A drill head's motor hangs beside its spindle, and one plate joins the two and sets the belt tension.

Datum: spindle axis, plate's underside; y towards the motor, in mm.
- The plate lies on the head's block, which ends at y 44.45, with M6 screws at ±29.5, ±29.5.
- A bearing's outer ring, 42 outside and 38 bore, is flush with the block's top and must be held down. The turning parts inside it are 34 across; the seal round them stands still.
- Motor below, on 8 mm spacers that keep its 114.3 spigot clear of the plate; axis at y 175: four 9.5 bolts at ±52.8, ±52.8; it must move 4 towards the spindle and 1.5 away. Motor 168 across, 11 kg.
- Belt: lower edge 13 above the datum; 283 N pull at y 175, 23 up.
- A stiffening bar below and guard posts above share M6 screws at (±52, 62).
- Heads stand as close as 190 apart; motors must not knock together.
- 60 a year.

The outline wraps both axes: a 76.2 mm radius round the spindle and 84.15 mm round the motor end. At 168.3 mm wide it covers a centred motor by only 0.15 mm a side, and the bolts have 0.5 mm of side play in their slots, so heads pushed right together may meet motor to motor. At 190 mm apart the motors keep at least 21 mm between them.

Behind the block the motor's weight makes 14 N m and the belt up to 6 N m. The two partly cancel; even added up, over a 156 mm width, they give 6.35 mm of 6061-T6 only 20,000 / 1,048 = 19 MPa. Steel would add weight for strength that is not needed.

The 38 mm hole overlaps the bearing's outer ring and clears the turning parts, which saves a separate retainer. The four motor slots are 10.5 mm wide and give 5.5 mm of travel; a larger slot lets the shaft move with them.

The shape is flat, so a laser cuts it whole with no bends. Only the four block holes are drilled and countersunk afterwards, to keep the screw heads well below the belt.

The model, in build123d:

```python
"""Drive plate."""

import math
from typing import NamedTuple
from build123d import *

NZ = (0, 0, -1)
PITCH = {3: 0.5, 4: 0.7, 5: 0.8, 6: 1.0, 8: 1.25, 10: 1.5, 12: 1.75, 9.73: 0.907}
TAP_DRILL = {3: 2.5, 4: 3.3, 5: 4.2, 6: 5.0, 8: 6.8, 10: 8.5, 12: 10.2, 9.73: 8.8}
CLEAR = {3: 3.4, 4: 4.5, 5: 5.5, 6: 6.6, 8: 9.0, 10: 11.0, 12: 13.5}
DRILL_POINT = 140
TIE = 29.5
TIES = [(x, y) for x in (-TIE, TIE) for y in (-TIE, TIE)]
DRIVE_T, FRONT_R, REAR_R, DRIVE_L, DRIVE_HOLE = 6.35, 76.2, 84.15, 179.4, 38
GUARD_POST = (52, 62)
BELT_PITCH = 5
BELT_TEETH = 110
PULLEY_TEETH = 40
MOTOR_Y = (BELT_TEETH - PULLEY_TEETH) * BELT_PITCH / 2
MOTOR_BOLT = 52.8
MOTOR_SLIDE, BOLT_SLOT, SHAFT_SLOT = (-4, 1.5), 10.5, 54  # forward to slacken the belt, which then lifts off the motor's pulley, and back to tighten it
MOTOR_BOLTS = [(x, y) for x in (-MOTOR_BOLT, MOTOR_BOLT) for y in (-MOTOR_BOLT, MOTOR_BOLT)]


class Holes(NamedTuple):
    """Like holes, drilled from the points `at` in the direction `along`. kind: drill, tap, ream, flat (a counterbore) or sink (90 degrees)."""

    kind: str
    d: float
    depth: float
    along: tuple
    at: list
    through: bool = False

    @property
    def pilot(self):
        """Diameter and full depth of the drilled hole."""
        if self.kind == "tap":
            return TAP_DRILL[self.d], self.depth + (0 if self.through else 2 * PITCH[self.d])
        if self.kind == "ream":
            return round(self.d - 0.2, 1), self.depth + (0 if self.through else 1)
        return self.d, self.depth


def revolved(outline):
    """The solid that an outline of (diameter, z) sweeps about z."""
    return Solid.revolve(Face(Wire.make_polygon([(d / 2, 0, z) for d, z in outline])), 360, Axis.Z)


def hole_outline(h):
    if h.kind == "sink":
        return [(0, 0), (h.d, 0), (0, h.d / 2)]
    pilot, deep = h.pilot
    mouth = [(0, 0), (h.d + 0.6, 0), (h.d, 0.3)] if h.kind in ("tap", "ream") else [(0, 0), (h.d, 0)]
    if h.through or h.kind == "flat":
        return [*mouth, (h.d, h.depth), (0, h.depth)]
    step = [(pilot, h.depth), (pilot, deep)] if pilot != h.d else []
    return [*mouth, (h.d, h.depth), *step, (0, deep + pilot / 2 / math.tan(math.radians(DRILL_POINT / 2)))]


def facing(at, along):
    """A place at `at` whose z points along `along`."""
    return Plane(origin=at, z_dir=along).location


def drill(*sets):
    for h in sets:
        with Locations(*[facing(p, h.along) for p in h.at]):
            add(revolved(hole_outline(h)), mode=Mode.SUBTRACT)


def countersunk(size, depth, along, at, sunk=0):
    """Through holes for ISO 10642 screws, whose heads lie `sunk` below the face."""
    return [Holes("drill", CLEAR[size], depth, along, at, True), Holes("sink", 2.24 * size + 2 * sunk, 0, along, at)]


def cut_holes(d, t, spots):
    """Plain holes through a sheet that lies on z = 0."""
    return Holes("drill", d, t, NZ, [(x, y, t) for x, y in spots], True)


GUARD_POSTS = [(x, GUARD_POST[1]) for x in (-GUARD_POST[0], GUARD_POST[0])]
DRIVE_HOLES = [*countersunk(6, DRIVE_T, NZ, [(x, y, DRIVE_T) for x, y in TIES]), cut_holes(CLEAR[6], DRIVE_T, GUARD_POSTS)]
SLOT_Y = MOTOR_Y + sum(MOTOR_SLIDE) / 2
DRIVE_SLOTS = [((x, SLOT_Y + y), BOLT_SLOT) for x, y in MOTOR_BOLTS] + [((0, SLOT_Y), SHAFT_SLOT)]


def loop_round(front, rear, apart, z=0):
    """The outline round two circles of these radii, at the origin and `apart` along y."""
    flare = math.asin((rear - front) / apart)
    a, b = (front * math.cos(flare), -front * math.sin(flare)), (rear * math.cos(flare), apart - rear * math.sin(flare))
    with BuildSketch(Plane.XY.offset(z), mode=Mode.PRIVATE) as outline:
        with BuildLine():
            Line(a, b)
            ThreePointArc(b, (0, apart + rear), (-b[0], b[1]))
            Line((-b[0], b[1]), (-a[0], a[1]))
            ThreePointArc((-a[0], a[1]), (0, -front), a)
        make_face()
    return outline.sketch


def drive_outline(inset=0, z=0):
    return loop_round(FRONT_R - inset, REAR_R - inset, DRIVE_L, z)


with BuildPart() as drive:
    extrude(drive_outline(), amount=DRIVE_T)
    with BuildSketch():
        Circle(DRIVE_HOLE / 2)
        for middle, width in DRIVE_SLOTS:
            with Locations(middle):
                SlotCenterToCenter(MOTOR_SLIDE[1] - MOTOR_SLIDE[0], width, rotation=90)
    extrude(amount=DRIVE_T, mode=Mode.SUBTRACT)
    drill(*DRIVE_HOLES)

result = drive.part
```
